Closing the bottom of a shock absorber's 37 mm shell, this piece passes all wheel loads to a mounting stud below: 6.1 kN in compression and 3 kN in tension. With the stud's contact plane as datum, the stud meets it with a 16 mm boss carrying a weld ring 13 mm in diameter, the shell's end stands at 33 mm, a spring seat begins at 53.5 mm, and inside, a valve body stands on four feet whose 45° chamfers run from 25.5 mm diameter at 5.6 mm height to 28.5 mm at 7.1 mm, pressed down with 5 kN, or 7.5 kN over a bump, while a bolt head 11.6 mm across its corners hangs down to 4.2 mm. It must hold oil at 3 bar for life in road water and stones; 30,000 a year.

A drawn cup has no seam to leak, so I use 2 mm S355 sheet. The blank is about 83 mm across and the wall 39 mm, a ratio above 2, which is too deep for one draw; it takes at least two.

The valve's feet ask for a 45° cone, and the cone also centres them. The flat in the middle is 15.9 mm across after its radius, practically the stud's boss, so the load passes straight into the cone and little sheet is left to bend. The floor inside is at 2 mm, which leaves the bolt head 2.2 mm.

The bore is 37.4 mm, 0.2 mm a side over the shell. The cup is 43 mm tall and overlaps the shell by 10 mm, with an oil-tight fillet weld at its rim. At a 2 mm leg, the valve body's 5 kN and the 3 kN pull together give 8,000 / (π x 37 x 1.4) = 49 MPa. Outside radii of 5 and 13 mm suit the drawing tools, and paint follows the welding.

The part in CadQuery (millimetres):

```python
"""Base cup."""

import math

import cadquery as cq

WELD_PLAY = 0.4  # on the diameter, where a drawn piece slips over the tube
TUBE_D = 37
CUP_R = 13
CUP_T, CUP_H, CUP_FLAT_D, CUP_FLAT_R = 2, 43, 20, 5
CUP_D = TUBE_D + WELD_PLAY + 2 * CUP_T
CUP_CONE_H = (CUP_D - CUP_FLAT_D) / 2

# The cone stands at 45 degrees: length each rounding takes from its corner, and its share along r and z
flat_cut = CUP_FLAT_R * math.tan(math.radians(22.5))
wall_cut = CUP_R * math.tan(math.radians(22.5))
flat_leg = flat_cut * math.sqrt(0.5)
wall_leg = wall_cut * math.sqrt(0.5)

cup = (
    cq.Workplane("XZ")
    .moveTo(0, 0)
    .lineTo(CUP_FLAT_D / 2 - flat_cut, 0)
    .tangentArcPoint((CUP_FLAT_D / 2 + flat_leg, flat_leg), relative=False)
    .lineTo(CUP_D / 2 - wall_leg, CUP_CONE_H - wall_leg)
    .tangentArcPoint((CUP_D / 2, CUP_CONE_H + wall_cut), relative=False)
    .lineTo(CUP_D / 2, CUP_H)
    .lineTo(0, CUP_H)
    .close()
    .revolve(360, (0, 0), (0, 1))
    .faces(">Z")
    .shell(-CUP_T)
)

result = cup
```
